Three horizontal bars, one for each phase, distribute 0.4 kV along half of a switchboard. They lie above one another at 185 mm pitch.

x runs from the middle of the board's end wall.

- Two breakers join from behind through flat copper 100 mm wide, with two M16 bolts 50 mm apart at half height. Phase 1 joins at x = 260 and 2660, phase 2 at 400 and 2800, phase 3 at 540 and 2940.
- Supports at x = 800, 1600 and 2400 have slots of 102 x 18 mm.
- Feeder breakers clamp on from the front between the supports, and a fuse switch with 30 mm claws at x = 120. All fit plain bars 100 x 16 mm.
- The end wall's face is at x = 1, and another live bar begins at x = 3082. Keep 20 mm clear.
- 2309 A; fault peak 84 kA.
- Indoors. The tinning bath takes 1500 mm.
- 120 a year, preferably one piece for all phases.

The clamps and supports call for a plain bar of 100 x 16 mm, which carries 2309 / 1600 = 1.44 A/mm². ETP copper bar is sawn to 2920 mm, from x = 80 to 3000. This takes in the fuse switch at one end and the last joint at the other, and leaves 79 and 82 mm to the neighbours.

Each phase needs only one pair of threads at each breaker, but every bar is tapped for all three. Twelve M16 threads instead of four make one piece fit any phase, and the joints need no nuts. The threads lie in one row, so a section loses only one hole: 2309 / (84 x 16) = 1.7 A/mm².

In a fault the bars repel with 2e-7 x 84,000² / 0.185 = 7.6 kN/m. Standing on edge, the longest overhang, 720 mm, bends with 7.6 x 720² / 2 / 26,667 = 74 MPa at the support.

The bar is too long for the bath, so its laps are brushed and greased.

The model, in OpenSCAD:

```openscad
// First busbar.

$fn = 96;
eps = 0.1;

// The two ends of a size that is centred on middle.
function about(size, middle = 0) = [middle - size / 2, middle + size / 2];

// Evenly spaced places, centred on middle.
function row(count, pitch, middle = 0) =
    [for (k = [0 : count - 1]) middle + (k - (count - 1) / 2) * pitch];

BAY = 800;
BAR_W = 100;
LAP = about(50);
INCOMERS = [0, 5];
COUPLER = 3;
MID = BAY / 2;
MAIN_T = 16;  // all bars in air are 100 x 16, and carry 1.44 A/mm2; the long ones are tapped M16
BUS_Y = 350;
ACB_PITCH = 140;
ACB_POLES = row(3, ACB_PITCH);
LINK_ENDS = [for (k = [0, 1]) [for (i = [0 : 3]) row(5, ACB_PITCH, MID)[k + i]]];  // from the board's end: n, a, b, c of T1; c, b, a, n of T2
FUSED_X = LINK_ENDS[0][0];

// A box between two values on each axis.
module block(x, y, z) {
    translate([x[0], y[0], z[0]])
        cube([x[1] - x[0], y[1] - y[0], z[1] - z[0]]);
}

// Each bar is tapped for all three poles, so that one piece suits any phase.
module bar_holes(breakers) {
    for (n = breakers, x = ACB_POLES, u = LAP)
        translate([n * BAY + MID + x + u, BUS_Y - eps, 0])
            rotate([-90, 0, 0])
                cylinder(d = 16, h = MAIN_T + 2 * eps);
}

difference() {
    block([FUSED_X - 40, 3 * BAY + MID + 200], [BUS_Y, BUS_Y + MAIN_T], about(BAR_W));
    bar_holes([INCOMERS[0], COUPLER]);
}
```
